Two of these plates, 160 mm over their outer faces, form the inner half of a felling head's jointed holding arm. From the pivot's centre in mm, each fits a 90 mm hub at (0, 0), a 70 mm boss for the drive pin at (205, −44), a 50 mm elbow pin at (−353, −74) and a 14 mm spring pin at (−54, 66), and covers the ends of a heel bar round (−243, 60), a 40 mm square stop at (−228, −88) and a 10 mm web from (−228, 112) to (15, 112); the drive pin's retaining plate needs an M16 bolt 68 mm from that pin, toward the pivot. The finger's face lies along a line from (−254, 106) toward (−365, 42) and must stay free, the pair passes on up to 32 kNm, and 300 plates are used a year.

All the forces lie in the plate's plane, so each half is a flat S355 plate, 15 mm thick. One outline serves top and bottom.

Just outside the hub the arm carries its full moment, 16 kNm per plate. The plate is about 240 mm deep there, so the stress is 16 × 10⁶ / (15 × 240² / 6), about 110 MPa. From there it tapers to a 70 mm radius round the elbow and a 56 mm radius round the drive pin.

The lower edge is almost straight and keeps the stop's end fully on the plate. The upper edge follows the finger's face line 2 mm inside it, so the finger can straighten without touching.

The hub and boss holes are 0.2 mm over size for welding. The elbow bores are finished in line after both plates are welded, because the pin must pass through the pair.

The model, in build123d:

```python
"""Right inner plate."""

import math
from build123d import *

def polar(radius, angle, centre=(0, 0)):
    return (centre[0] + radius * math.cos(math.radians(angle)), centre[1] + radius * math.sin(math.radians(angle)))


def around(centre, radius):
    """A corner of an outline that wraps a circle; a negative radius is a hollow."""
    return (*centre, radius, "around")


plate_t = 12
deck_t = 15
weld_gap = 0.2
housing_top = 287
rear_x, rear_t, back_knee_z, back_foot_x = 365, 30, 1090, 624
deck_1_z = 1230
hub_d = 90
pin_d = 50
pin_boss_spigot = 70
flag_reach = 68
right_accumulator_turn = 25
lever_r = 210
lever_angle = 13
arm_eye_r = 56
right_elbow = (-353, -74)
elbow_nose_r = 70
right_finger_face = [(-254, 106), (-365, 42, 200), (-603, -204, 540), (-610, -503)]
tail_gap = 2
spring_pin_d = 14
spring_crank = 78
spring_reach = 330
spring_lead = 32
right_spring_aim = 25
ring_x = rear_x + rear_t


def outline(corners):
    """A face through corners: (x, y) is sharp, (x, y, r) is rounded, and around() wraps a circle, in anticlockwise lists."""
    points = [Vector(*c[:2]) for c in corners]
    wraps = [c[2] if len(c) == 4 else 0 for c in corners]
    count, ways = len(corners), []
    for k in range(count):
        step = points[(k + 1) % count] - points[k]
        angle = math.atan2(step.Y, step.X) + math.asin((wraps[k] - wraps[(k + 1) % count]) / step.length)
        ways.append(Vector(math.cos(angle), math.sin(angle)))
    ends = []
    for k, corner in enumerate(corners):
        come, go = ways[k - 1], ways[k]
        if wraps[k]:
            ends.append([points[k] + Vector(way.Y, -way.X) * wraps[k] for way in (come, go)])
        else:
            back = corner[2] * math.tan(math.radians(come.get_angle(go)) / 2) if len(corner) == 3 else 0
            ends.append([points[k] - come * back, points[k] + go * back])
    edges = []
    for k, (start, end) in enumerate(ends):
        if (end - start).length > 1e-6:
            edges.append(Edge.make_tangent_arc(start, ways[k - 1], end))
        edges.append(Edge.make_line(end, ends[(k + 1) % count][0]))
    face = Face(Wire(edges))
    return face if face.normal_at().Z > 0 else -face


def frame_of(x0, x1, y0, y1, radius=0):
    return outline([(x0, y0, radius), (x1, y0, radius), (x1, y1, radius), (x0, y1, radius)])


def disc(centre, d):
    return Face(Wire.make_circle(d / 2, Plane((*centre, 0))))


def drill(places, d):
    with Locations(*places):
        Hole(d / 2)


def upright(start, end):
    """The place of a plate that stands on the line from start to end, with its thickness to the right of it."""
    way = (Vector(*end[:2]) - Vector(*start[:2])).normalized()
    return Plane((*start[:2], 0), way, (way.Y, -way.X, 0)).location


def lengthwise(y):
    """The place of a plate that is drawn in x and z; its thickness runs from y toward the left."""
    return upright((0, y), (1, y))


class Bent:
    """The section of a bent or rolled plate: a path of (x, y, radius) along one face, with the metal on its right.

    The blank is drawn with x along the developed path and y along the bend lines.
    """

    def __init__(self, path, t, place=Location()):
        self.path, self.t = path, t
        points = [Vector(*p[:2]) for p in path]
        self.ways = [(b - a).normalized() for a, b in zip(points, points[1:])]
        self.flats, self.bends = [], []
        start, run = points[0], 0
        for corner, point, come, go in zip(path[1:], points[1:], self.ways, self.ways[1:]):
            turn = math.degrees(math.atan2(come.cross(go).Z, come.dot(go)))
            back = corner[2] * math.tan(math.radians(abs(turn)) / 2)
            inner = corner[2] - t * (turn < 0)
            k = 0.38 if inner <= t else 0.43 if inner <= 3 * t else 0.5
            flat, allowance = (point - come * back - start).dot(come), math.radians(abs(turn)) * (inner + k * t)
            self.flats.append((run, run + flat, start, come))
            self.bends.append((run + flat, run + flat + allowance, -turn, inner, k))
            start, run = point + go * back, run + flat + allowance
        self.length = run + (points[-1] - start).dot(self.ways[-1])
        self.flats.append((run, self.length, start, self.ways[-1]))
        self.frame, self.place = place, place * upright(path[0], path[1])

    def at(self, run, back=0):
        """The point so far along the path, and so far behind its face."""
        for k, (first, last, start, way) in enumerate(self.flats):
            right = Vector(way.Y, -way.X)
            if run <= last or k == len(self.bends):
                point = start + way * (run - first) + right * back
                break
            begin, end, angle, inner, _ = self.bends[k]
            if run <= end:
                radius = inner + self.t if angle > 0 else -inner
                centre = start + way * (last - first) + right * radius
                point = centre + (right * (back - radius)).rotate(Axis.Z, -angle * (run - begin) / (end - begin))
                break
        return (point.X, point.Y)

    def run_to(self, x, y):
        """How far along the path the flat nearest to a point passes it."""
        runs = [min(max(first + (Vector(x, y) - start).dot(way), first), last) for first, last, start, way in self.flats]
        return min(runs, key=lambda run: math.dist(self.at(run), (x, y)))

    def edge(self, back=0, first=0, last=None):
        """The corners of a line that follows the path, so far behind its face."""
        last = self.length if last is None else last
        corners = [self.at(first, back)]
        for corner, come, go, bend in zip(self.path[1:], self.ways, self.ways[1:], self.bends):
            if first <= bend[0] + 1e-6 and bend[1] <= last + 1e-6:
                shift = Vector(come.Y + go.Y, -come.X - go.X) * (back / (1 + come.dot(go)))
                corners.append((corner[0] + shift.X, corner[1] + shift.Y, corner[2] - math.copysign(1, bend[2]) * back))
        return [*corners, self.at(last, back)]

    def folded(self, x, y, z):
        """The place, in the bent piece, of a point on one of the blank's flats."""
        first, _, start, way = min(self.flats, key=lambda flat: max(flat[0] - x, x - flat[1]))
        return upright(*self.path[:2]).inverse() * upright(tuple(start), tuple(start + way)) * Pos(x - first, y, z)

    def fold(self, blank):
        """The blank, bent along its lines."""
        blank = blank.faces()[0]
        box = blank.bounding_box()

        def strip(face, first, last):
            common = face & frame_of(first, last, box.min.Y - 1, box.max.Y + 1) if last - first > 1e-4 else None
            return common.faces() if common else []

        def rung(face, x):
            ys = [v.Y for v in face.vertices() if abs(v.X - x) < 1e-4]
            return min(ys), max(ys)

        parts, place = [], Location()
        for k, (first, last, *_) in enumerate(self.flats):
            parts += [place * Solid.extrude(face, (0, 0, self.t)) for face in strip(blank, first - 50 * (k == 0), last + 50 * (k == len(self.bends)))]
            if k == len(self.bends):
                break
            begin, end, angle, inner, _ = self.bends[k]
            centre = Pos(begin, 0, self.t + inner if angle > 0 else -inner)

            def swung(x):
                return place * centre * Rot(Y=-angle * (x - begin) / (end - begin)) * centre.inverse()

            def section(x, y0, y1):
                return swung(x) * Face(Wire.make_polygon([(begin, y0, 0), (begin, y1, 0), (begin, y1, self.t), (begin, y0, self.t)]))

            kinks = sorted({round(v.X, 5) for v in blank.vertices() if begin + 0.01 < v.X < end - 0.01})
            for a, b in zip([begin, *kinks], [*kinks, end]):
                for face in strip(blank, a, b):
                    near, far = rung(face, a), rung(face, b)
                    if math.dist(near, far) < 1e-4:
                        line = Axis((place * centre).position, (place * Pos(0, -math.copysign(1, angle), 0)).position - place.position)
                        parts.append(Solid.revolve(section(a, *near), abs(angle) * (b - a) / (end - begin), line))
                    else:
                        stations = [(a + (b - a) * n / 8, *[p + (q - p) * n / 8 for p, q in zip(near, far)]) for n in range(9)]
                        parts.append(Solid.make_loft([section(*station).outer_wire() for station in stations]))
            place = swung(end) * Pos(begin - end, 0)
        self.blank = blank
        return parts[0].fuse(*parts[1:], tol=1e-4).clean()


back = Bent([(back_foot_x + plate_t, housing_top + 3.5), (ring_x, back_knee_z, 40), (ring_x, deck_1_z)][::-1], plate_t, lengthwise(0))
right_face = Bent(right_finger_face, plate_t)


def spring_ends(elbow, aim, side):
    """The spring's pin on the finger, and its pin on the inner arm."""
    return polar(spring_crank, aim + side * spring_lead, elbow), polar(spring_reach, aim, elbow)


right_spring = spring_ends(right_elbow, right_spring_aim, 1)


def arm_plate_blank(corners, lever, angle):
    """An arm plate's outline with its holes for the hub, the pin boss and the flag's bolt."""
    blank = outline(corners) - disc((0, 0), hub_d + weld_gap) - disc(polar(lever, angle), pin_boss_spigot + weld_gap)
    return (blank - disc(polar(lever - flag_reach, angle), 16)).faces()[0]


def inner_arm_plate(corners, elbow, spring, lever, angle):
    with BuildPart() as piece:
        extrude(arm_plate_blank(corners, lever, angle), deck_t)
        drill([elbow], pin_d)
        drill([spring[1]], spring_pin_d)
    return piece.part


angle = lever_angle - right_accumulator_turn
corners = [around(right_elbow, elbow_nose_r), (-200, -128, 200), (20, -100, 200), around(polar(lever_r, angle), arm_eye_r), (20, 135, 100), right_face.at(-25, -tail_gap), right_face.at(45, -tail_gap)]

result = inner_arm_plate(corners, right_elbow, right_spring, lever_r, angle)
```
